This panel closes the top of a tow tractor's console, is welded to its walls and carries the driver's controls, all on M5 screws. Measure forward from the console's rear wall and sideways from the centreline. The console's side walls stand at 345 each way. The steering column sits 116 forward and 120 left, on a 112 mm square of screws; pulling on its wheel puts 400 N on a lever of 345. The operator panel is at 63 and 190 right, with screws 204 apart crosswise; the brake reservoir at 148 on the centreline, 64 apart lengthwise. A heater hangs below at 158 and 130 right, 208 apart crosswise, and blows upward at 193 through a nozzle 12 wide and 500 long. The windscreen's rail begins at 211. From below, the operator panel needs three leads of 5, the column one of 5 and one of 8, and the reservoir a lead of 5 and a brake hose of 8. 100 a year.

The steering column sets the sheet. 400 N at 345 mm makes 138 N m, so two of its screws pull with about 620 N each. In 5 mm S235 an M5 thread has a full diameter of depth, and every unit screws straight into the panel without loose nuts.

I cut it by laser, 790 mm wide, so that it overhangs the console by 50 mm at each side, and stop it 7 mm short of the windscreen's rail. One bend turns the driver's edge down by 50 mm. This lip stiffens the free edge. It leans 29 mm toward the driver as it drops, so knees meet its lower edge first, not the bend, and a square cut would leave them two sharp edges 5 mm apart. I therefore round that edge to a radius of 2.4 mm on both faces, which leaves a flat of only 0.2 mm, and the lip's two lower corners to 20 mm. The rounding runs on along both sides of the panel. The laser cuts the corners, and the edges are ground on the flat blank before it is bent.

Over the heater's nozzle there are four slots of 8 x 110 mm with 15 mm of steel between them. One long slot would leave the strip ahead of it, 7 mm wide, loose over half a metre. Each unit on top has a 14 mm hole under it for its lines; the thickest pair, 8 and 5 mm, takes 13 mm.

CAD program (FreeCAD, mm):

```python
"""Dashboard.

X runs forward, Y left and Z up from the floor under the tractor's rear axle.
The console's rear wall stands at X 1012, and the panel's upper face at Z 1100.
"""

import math
import FreeCAD as App
import Part
from FreeCAD import Vector

SIDES = (1, -1)  # left, right
THIN_PLATE = 5
SEAT_Y = 120
CONSOLE_X = 1012
DASH_Z = 1100
DASH_X = 1216
DASH_Y = 395
HEATER_X = 1170
HEATER_Y = -130
DEMIST_X = 1205
DEMIST_Y = 250


def corners(x, y):
    return [(a * x, b * y) for a in SIDES for b in SIDES]


LEAD_HOLE = 14
SEATS = {  # screw holes, place
    "Steering column": (corners(56, 56), (1128, SEAT_Y)),
    "Operator panel": ([(0, -102), (0, 102)], (1075, -190)),
    "Brake reservoir": ([(-32, 0), (32, 0)], (1160, 0)),
    "Cab heater": ([(0, -104), (0, 104)], (HEATER_X, HEATER_Y)),
}


def drill(x, y, d):
    """A cutter that runs right through the panel."""
    return Part.makeCylinder(d / 2, 3 * THIN_PLATE, Vector(x, y, DASH_Z - 2 * THIN_PLATE))


# The panel and its lip, bent from one sheet
bend_r = 2 * THIN_PLATE
inner_r = bend_r - THIN_PLATE
angle = math.atan2(50, 30)
centre = Vector(CONSOLE_X - 14 + bend_r * math.tan(angle / 2), -DASH_Y, DASH_Z - bend_r)
up = Vector(0, 0, 1)
middle = Vector(-math.sin(angle / 2), 0, math.cos(angle / 2))
out = Vector(-math.sin(angle), 0, math.cos(angle))
front_top = Vector(DASH_X, -DASH_Y, DASH_Z)
front_bottom = Vector(DASH_X, -DASH_Y, DASH_Z - THIN_PLATE)
tip = Vector(CONSOLE_X - 44, -DASH_Y, DASH_Z - 50)
inner_tip = tip - out * THIN_PLATE

profile = [
    Part.LineSegment(front_top, centre + up * bend_r),
    Part.Arc(centre + up * bend_r, centre + middle * bend_r, centre + out * bend_r),
    Part.LineSegment(centre + out * bend_r, tip),
    Part.LineSegment(tip, inner_tip),
    Part.LineSegment(inner_tip, centre + out * inner_r),
    Part.Arc(centre + out * inner_r, centre + middle * inner_r, centre + up * inner_r),
    Part.LineSegment(centre + up * inner_r, front_bottom),
    Part.LineSegment(front_bottom, front_top),
]
dash = Part.Face(Part.Wire([g.toShape() for g in profile])).extrude(Vector(0, 2 * DASH_Y, 0))

# the lip's lower corners
lip_corners = [e for e in dash.Edges if e.Length < 2 * THIN_PLATE and e.CenterOfMass.z < DASH_Z - 50]
dash = dash.makeFillet(20, lip_corners)

# knees meet this edge; the rounding runs on along the panel's sides
lip_edges = [e for e in dash.Edges if e.Length > DASH_Y and e.CenterOfMass.z < DASH_Z - 49]
dash = dash.makeFillet(2.4, lip_edges)

# Holes for threads, and a hole for the lead, for each unit on the panel's upper face
cutters = []
for name, (holes, (x, y)) in SEATS.items():
    cutters += [drill(x + dx, y + dy, 5) for dx, dy in holes]
    if name != "Cab heater":
        cutters.append(drill(x, y, LEAD_HOLE))

slot = DEMIST_Y / 2 - 15
for k in range(4):
    y = (k - 1.5) * DEMIST_Y / 2
    cutters.append(Part.makeBox(8, slot, 4 * THIN_PLATE, Vector(DEMIST_X - 4, y - slot / 2, DASH_Z - 2 * THIN_PLATE)))

result = dash.cut(cutters)
Part.show(result)
```
